Each removable shelf in a washable roll cage hangs by four hooks, with three shelves to a cage: 7,200 hooks a year.

Datum: the middle of the bearer's top.
- The bearer is a tube 15 mm wide and 30 mm deep. The hook rests on it loose and must lift off by hand.
- The shelf's end face is upright, 10.5 mm inboard, and runs from about 5 to 28 mm down. The hook is fixed to it.
- On the outboard side, two upright mesh wires leave a 33 mm gap, centred on the hook. Their inner faces are 11.5 mm out. A cross wire may start 13 mm below the datum.
- Load: 150 N in normal use, 400 N if someone leans on one corner.
- The shelf must not slide off lengthwise.
- Bare hands touch it; hot alkaline wash.

The hook is a U of 304 strip, 30 × 2 mm, folded over the bearer. It is laser cut and bent on a brake, which needs no special tool.

The inside gap is 17 mm, so there is 1 mm of play on each side of the 15 mm bearer. The shelf drops on easily, yet cannot slide off. The inboard leg is 25 mm long, giving the weld a good length of the shelf's end face. The outboard lip is only 11 mm. It stops above the cross wire, and a small lift frees it.

At 30 mm wide, the hook has 1.5 mm to spare beside each upright wire.

With the load at the bearer's middle, 9.5 mm from the welded leg, 150 N gives 150 × 9.5 / 20 mm³ = 71 MPa. Leaning with 400 N gives 190, still below the yield of about 210.

Tumbling takes the burrs off before welding.

The part in CadQuery (millimetres):

```python
"""Shelf hook. Lies loose on a bearer's top at z = 0; the long leg is welded to the shelf."""

import cadquery as cq

BEARER_W = 15
HOOK_W, HOOK_T, HOOK_GAP, HOOK_LIP = 30, 2, BEARER_W + 2, 11
HOOK_LEG = 25

inner = HOOK_GAP / 2
outer = inner + HOOK_T

# Sheet folded with inner radii of one thickness
result = (
    cq.Workplane("YZ")
    .polyline([
        (-outer, -HOOK_LEG),
        (-outer, HOOK_T),
        (outer, HOOK_T),
        (outer, -HOOK_LIP),
        (inner, -HOOK_LIP),
        (inner, 0),
        (-inner, 0),
        (-inner, -HOOK_LEG),
    ])
    .close()
    .extrude(HOOK_W / 2, both=True)
    .edges("|X").edges(">Z").fillet(2 * HOOK_T)
    .edges(cq.selectors.BoxSelector((-HOOK_W, -inner - 0.1, -0.1), (HOOK_W, inner + 0.1, 0.1)))
    .edges("|X")
    .fillet(HOOK_T)
)
```
